Six hoses and five leads leave the middle of a turning table on an exhibit arm. They are held by a round rubber bung, 37.6 mm in diameter and 6 mm thick, and your part holds that bung in place.

Datum is the table's top face. The table is 10 mm thick with a 40 mm bore. A spindle fills the lower 5 mm of that bore, and its own 35 mm passage has to continue through your part. The bung's underside must lie level with the table's top, so that the hoses have height to bend away under the boom, which comes down to 42 mm above the table at the bore's rear edge.

The load is only the pull of the hoses as the table swings 35° each way. The part stays visible. We build three arms a year.

A light load and a round seat make this a simple turned ring. Aluminium 6061 cuts quickly and is stiff enough for a thin wall; it is painted.

The foot goes 5 mm down into the table's bore, as far as the spindle allows. Its outside is 40.1 mm for the 40 mm bore, so it presses in and needs no screws. A 0.4 mm chamfer leads it in.

Inside, the foot keeps the 35 mm passage. At the table's top face the bore steps out to 37 mm. That step is the shelf the bung rests on, exactly where it is wanted, and the seat squeezes the 37.6 mm rubber by 0.6 mm so that it grips the hoses. A 0.7 mm chamfer at the mouth helps the bung in.

The ring rises 22 mm above the table, well under the boom. Its wall there is about 1.5 mm.

The part in FreeCAD (millimetres):

```python
"""Hose collar."""

import FreeCAD as App
import Part
from FreeCAD import Vector

SPINDLE_BORE = 35
PILOT_D = 40
PILOT_H = 5
TABLE_T = 10
COLLAR_H = 22
BUNG_SEAT = 37
BUNG_Z = 0
LEAD = 0.4

foot = PILOT_H - TABLE_T
outer_r = (PILOT_D + 0.1) / 2

collar = Part.makeCylinder(outer_r, COLLAR_H - foot, Vector(0, 0, foot))
collar = collar.cut(Part.makeCylinder(SPINDLE_BORE / 2, COLLAR_H - foot, Vector(0, 0, foot)))
collar = collar.cut(Part.makeCylinder(BUNG_SEAT / 2, COLLAR_H - BUNG_Z, Vector(0, 0, BUNG_Z)))

# Lead chamfers on both outer rims
rims = [e for e in collar.Edges
        if isinstance(e.Curve, Part.Circle) and abs(e.Curve.Radius - outer_r) < 1e-4]
collar = collar.makeChamfer(LEAD, rims)

# Chamfer at the mouth of the bung seat
mouth = [e for e in collar.Edges
         if isinstance(e.Curve, Part.Circle)
         and abs(e.Curve.Radius - BUNG_SEAT / 2) < 1e-4
         and abs(e.Curve.Center.z - COLLAR_H) < 1e-4]
result = collar.makeChamfer(0.7, mouth)

Part.show(result)
```
